Each finger of a hand prosthesis is bent by a worm, through the wheel to be designed here. The datum is the wheel's axis and the worm's plane, z = 0; +z points to the finger's cheek.

- Worm: hardened steel, single start, right-handed, module 0.6, pitch diameter 7 mm, outside 8.2 mm, thread 0.64 mm thick at the pitch line. Its axis passes 9.5 mm away, at 90°.
- Ratio 20:1. The finger turns 90°, which brings the wheel's 90° to 180° sector past the worm.
- It turns on a fixed 3 mm axle.
- The finger's cheek starts at z = 2.25 and is 1.8 mm thick. Two brass pins, 2 × 5 mm, come through it at 3.7 mm radius, at 36° and 216°. They shear at 5.8 N m and must be replaceable.
- A thin cover, with an 11.2 mm hole, lies from z = 1.85 to 2.15. The pocket is 13.6 mm across; its floor side is at z = -1.75.
- Torque: 1.1 N m driven, 2.8 N m held.
- 1,200 a year.

The teeth must outlast the pins, so they are sized for 5.8 N m / 6 mm = 970 N. Hard-drawn phosphor bronze runs well on hardened steel.

The worm's thin thread leaves room for teeth about 1.2 mm thick at the pitch line, well over half the 1.88 mm pitch. The 3.4 mm rim is throated to wrap the worm, so the flanks touch along a line. The blank is turned and reamed, then hobbed on its bore with a hob of the worm's own size.

A 10.6 mm hub passes through the cover and meets the cheek at z = 2.25, so the pins are cut cleanly at one plane. Their holes go 3.2 mm deep. Behind them a 1.8 mm hole runs on through the wheel, small enough to stop a pin and big enough for a punch.

The pin holes leave only 0.6 mm to the tooth roots, but at 36° and 216° they lie under teeth that never mesh.

The model, in build123d:

```python
"""Finger worm wheel."""

import functools
import math
from build123d import *

RUN = 0.03  # play of a running fit, on the diameter
MODULE, PRESSURE_ANGLE, BACKLASH = 0.6, 20, 0.04
WORM_PD = 7
WORM_ROOT_W = 0.7
WORM_D, WORM_ROOT, WORM_LEAD = WORM_PD + 2 * MODULE, WORM_PD - 2.5 * MODULE, math.pi * MODULE
FLANK = math.tan(math.radians(PRESSURE_ANGLE))
TOOTH_GAP = WORM_LEAD - WORM_ROOT_W - (WORM_PD - WORM_ROOT) * FLANK + BACKLASH  # of a wheel, on its pitch circle
END_PLAY = 0.05
WHEEL_TEETH = 20
WHEEL_W = 3.4
THROAT = 0.1
TIP_ROOM = 0.1
THROAT_R = WORM_PD / 2 - MODULE
SLIT_W = 1.2
WORM_X = -(SLIT_W + WHEEL_W) / 2 - END_PLAY  # the worm's plane, from the middle of the finger
HUB_D = 10.6
AXLE_D = 3
PIN_D = 2
SHEAR_PIN_R, SHEAR_PIN_TURN, SHEAR_PIN_L, PUNCH_HOLE = 3.7, 54, 5, 1.8  # the brass pins shear at 5.8 N m, before the wheel's teeth yield
BONE_ROOT_GAP = 9.2
DRIVE_CHEEK = 1.8
CUT = Mode.SUBTRACT


def at_z(z):
    return Plane.XY.offset(z)


def polar(r, degrees):
    return r * math.cos(math.radians(degrees)), r * math.sin(math.radians(degrees))


def corners(u0, u1, v0, v1):
    return [(u0, v0), (u1, v0), (u1, v1), (u0, v1)]


def bosses(plane, spots, d, length, mode=Mode.ADD):
    with BuildSketch(plane) as face:
        with Locations(*spots):
            Circle(d / 2)
    extrude(face.sketch, length, dir=plane.z_dir, mode=mode)


def holes(plane, spots, d, depth):
    bosses(plane, spots, d, depth, CUT)


def turned(profile, mode=Mode.ADD):
    """Revolves (diameter, z) corners about Z."""
    with BuildSketch(Plane.XZ) as face:
        Polygon(*[(d / 2, z) for d, z in profile], align=None)
    revolve(face.sketch, Axis.Z, mode=mode)


SHEAR_PINS = [polar(SHEAR_PIN_R, SHEAR_PIN_TURN + turn) for turn in (0, 180)]  # under teeth that never come into mesh; counted back from the worm's direction at 90 degrees, so they lie at 36 and 216


def wheel_d(teeth):
    return MODULE * (teeth + 2) + 2 * THROAT


def flank_point(teeth, z, r, side):
    """The point of a wheel's flank, in the plane z, that the worm's thread touches at the radius r."""
    pitch, screw, depth = MODULE * teeth / 2, MODULE / 2, math.sqrt(r**2 - z**2)
    across = screw * math.asin(z / r) + side * (TOOTH_GAP / 2 - (r - WORM_PD / 2) * FLANK)
    along = (depth - WORM_PD / 2) / (screw * z / r**2 + side * FLANK * depth / r)
    return Vector(pitch + WORM_PD / 2 - depth, along).rotate(Axis.Z, math.degrees((across - along) / pitch))


@functools.cache
def toothed(teeth):
    """A throated rim of hard-drawn CuSn8, as a hob of the worm's own size leaves it: the flanks wrap the right-handed thread and touch it along a line."""
    centres = (WORM_PD + MODULE * teeth) / 2
    radii = [(WORM_D + (WORM_ROOT - WORM_D) * k / 3) / 2 for k in range(4)]
    with BuildPart() as gap:
        for z in (-WHEEL_W / 2, 0, WHEEL_W / 2):
            with BuildSketch(at_z(z)):
                with BuildLine():
                    a, b = Spline(*[flank_point(teeth, z, r, -1) for r in radii]), Spline(*[flank_point(teeth, z, r, 1) for r in radii])
                    foot = (a @ 0 + b @ 0) / 2
                    down = 4 / 3 * (foot.normalized() * (centres - WORM_D / 2 - TIP_ROOM) - foot)
                    Bezier(a @ 0, a @ 0 + down, b @ 0 + down, b @ 0)  # the root is drawn straight across; the hob leaves it curved, up to 0.36 mm higher at the rim's faces
                    Line(a @ 1, b @ 1)
                make_face()
        loft()
    with BuildPart() as rim:
        Cylinder(wheel_d(teeth) / 2, WHEEL_W)
        Torus(centres, THROAT_R, mode=CUT)
        with PolarLocations(0, teeth, 180 / teeth):
            add(gap.part, mode=CUT)
    return rim.part


hub, pins = BONE_ROOT_GAP / 2 + WORM_X, [(z, y) for y, z in SHEAR_PINS]
with BuildPart() as wheel:
    add(toothed(WHEEL_TEETH))
    turned(corners(0, HUB_D, WHEEL_W / 2, hub))
    holes(at_z(-WHEEL_W), [(0, 0)], AXLE_D + RUN, 10)
    holes(at_z(hub), pins, PIN_D, DRIVE_CHEEK - SHEAR_PIN_L)
    holes(at_z(hub), pins, PUNCH_HOLE, -10)  # a punch drives a sheared stub out

result = wheel.part
```
